Each open tube end of an electric towel rail is closed by a plastic cap that is pushed in by hand. This ring keeps spray out between the two.

- Inside it: the cap's seat, 32.6 x 19.6 mm with 0.5 mm corner radii, 2.5 mm long, ending at a shoulder on the tube-mouth side.
- Outside it: the tube's bore, 35.6 x 22.6 mm with 1.3 mm corner radii and a sawn edge at the mouth.
- On its way in: the 3.2 mm hole for the cap's screw, in one of the bore's wide walls, centred 4.5 mm from the mouth.
- It must stay on the cap while that is handled, and survive being pulled out for service.
- Water jets and dust to IP55; no pressure inside.
- Years in warm, damp air.
- Four a rail, 40,000 a year.

The gap to fill is 1.5 mm along the sides, 1.8 mm across the corners and roughly rectangular, so a standard round-section ring would sit badly at the corners. I shape a flat ring to the gap and press it in silicone, which keeps its spring in warm air.

Its free size is 36.2 x 23.2 mm outside and 32.4 x 19.4 mm inside. Along the sides the section is 1.9 mm thick and is squeezed to 1.5 mm, by about a fifth. The outer corners follow the bore's, with 1.6 mm radii, so the squeeze continues round them: from 2.2 mm to 1.8 mm, again about a fifth.

The opening is 0.1 mm a side smaller than the seat, so the ring grips the cap by itself. It is 2.5 mm high and fills the seat; pushing the cap in drives it against the shoulder.

A 1 mm chamfer on the leading outer edge brings that end down to 34.2 x 21.2 mm. It enters the bore before the squeeze begins, and does not catch end-on on the sawn edge. The rest of the ring is squeezed as it slides over that edge and over the screw hole: a burr at either would nick it on the way in or out, so the inner edges of both mouth and hole must be deburred before the cap goes in.

The model, in FreeCAD:

```python
"""Cap seal. At its free size; its corners follow the tube's."""

import FreeCAD as App
import Part
from FreeCAD import Vector

UPRIGHT_W, UPRIGHT_D, UPRIGHT_R = 38, 25, 2.5
UPRIGHT_WALL = 1.2
BORE_W, BORE_D, BORE_R = UPRIGHT_W - 2 * UPRIGHT_WALL, UPRIGHT_D - 2 * UPRIGHT_WALL, UPRIGHT_R - UPRIGHT_WALL
CAP_SHOULDER = 9
CAP_H = 11.5
GASKET_ROOM, GASKET_SQUEEZE, GASKET_LEAD, LAND_R = 1.5, 0.3, 1, 0.5  # silicone ring between the cap's land and the tube
STRETCH = 0.1  # a side, of silicone on what it grips
LAND_W, LAND_D = BORE_W - 2 * GASKET_ROOM, BORE_D - 2 * GASKET_ROOM


def flat(w, h, r, t):
    """Flat rectangle with round corners."""
    box = Part.makeBox(w, h, t, Vector(-w / 2, -h / 2, 0))
    uprights = [e for e in box.Edges if abs(e.Vertexes[0].Z - e.Vertexes[-1].Z) > t / 2]
    return box.makeFillet(r, uprights)


seal_h = CAP_H - CAP_SHOULDER
seal = flat(BORE_W + 2 * GASKET_SQUEEZE, BORE_D + 2 * GASKET_SQUEEZE, BORE_R + GASKET_SQUEEZE, seal_h)
top_edges = [e for e in seal.Edges if all(v.Z > seal_h - 1e-4 for v in e.Vertexes)]
seal = seal.makeChamfer(GASKET_LEAD, top_edges)
seal = seal.cut(flat(LAND_W - 2 * STRETCH, LAND_D - 2 * STRETCH, LAND_R, CAP_H))

result = seal
Part.show(result)
```
